The backrest of an arm exoskeleton is two upright plates, 50 mm apart. Six of these parts tie them together, so 300 are needed a year.

- Rear plate: 5 mm aluminium, which carries the arm's drive and bends under it. It takes a countersunk M6 × 20 screw from behind.
- Front plate: 4 mm laminate, against the patient's back, with a countersunk M4 × 12 screw from the front.
- Both screws lie on one axis.
- Load: a spasm tilts the drive with about 120 N m. Four of the parts stand round it, in pairs about 110 mm apart in height, so each may see some 550 N of push or pull.
- Dry indoor use, hidden between the plates.

Most of the length only keeps a distance; the end on the rear plate has to resist bending. So the part is a 12 mm stem with a 20 mm foot, turned from 6061-T6 and anodised.

- The foot is 4 mm thick and runs into the stem in a cone that ends 12 mm up. It spreads the load over the thin plate and leaves no sharp step at the root.
- The M6 thread in the foot is 17 mm deep. The screw reaches 15 mm into it after the 5 mm plate.
- At the other end M4 is enough. Its thread is 12 mm deep for 8 mm of screw.
- Solid metal is left between the two drillings.
- 550 N on the 85 mm² left round the M6 thread is about 6.5 MPa, so the screws set the diameter, not the load.

The part in build123d (millimetres):

```python
"""Plate spacer."""

from collections import namedtuple
from build123d import *

UP, DOWN = (0, 0, 1), (0, 0, -1)
PITCH = {2: 0.4, 2.5: 0.45, 3: 0.5, 4: 0.7, 5: 0.8, 6: 1, 8: 1}  # ISO 261 coarse; M8 is fine
LEAD_IN = 0.5
PLATE_GAP = 50
SPACER_D = 12
SPACER_FOOT = (20, 4)
DOWEL_D = 4
Bore = namedtuple("Bore", "kind at along d depth through sink", defaults=(False, 0))


def tapped(spots, along, m, depth, through=False):
    return [Bore("tap", at, along, m, depth, through) for at in spots]


def core_of(bore):
    """The drill that goes first, and how deep its full diameter goes."""
    if bore.kind == "tap":
        return round(bore.d - PITCH[bore.d], 1 if bore.d > 3 else 2), bore.depth + 3 * PITCH[bore.d]
    if bore.kind == "ream":
        return (round(bore.d - 0.2, 1) if bore.d <= 13 else bore.d - 0.5), bore.depth + (bore.d > DOWEL_D)
    return bore.d, bore.depth


def bores(table):
    cutters = []
    for b in table:
        r, (core, deep) = b.d / 2, core_of(b)
        side = [(b.sink / 2, 0), (r, b.sink / 2 - r)] if b.sink else [(r, 0)]
        end = [(0, b.depth)] if b.through or b.kind in ("flat", "seat") else [(core / 2, b.depth), (core / 2, deep), (0, deep + 0.3 * core)]
        points = list(dict.fromkeys([(0, 0), *side, (r, b.depth), *end]))
        face = Face(Wire.make_polygon([(x, 0, z) for x, z in points]))
        cutters.append(Solid.revolve(face, 360, Axis.Z).moved(Plane(b.at, z_dir=b.along).location))
    return cutters


SPACER_PROFILE = [
    (0, 0), (SPACER_FOOT[0] / 2, 0), (SPACER_FOOT[0] / 2, SPACER_FOOT[1]), (SPACER_D / 2, 3 * SPACER_FOOT[1]),
    (SPACER_D / 2, PLATE_GAP - LEAD_IN), (SPACER_D / 2 - LEAD_IN, PLATE_GAP), (0, PLATE_GAP),
]
SPACER_HOLES = tapped([(0, 0, 0)], UP, 6, 17) + tapped([(0, 0, PLATE_GAP)], DOWN, 4, 12)

with BuildPart() as spacer:
    with BuildSketch(Plane.XZ):
        Polygon(*SPACER_PROFILE, align=None)
    revolve(axis=Axis.Z)
    add(bores(SPACER_HOLES), mode=Mode.SUBTRACT)

result = spacer.part
```
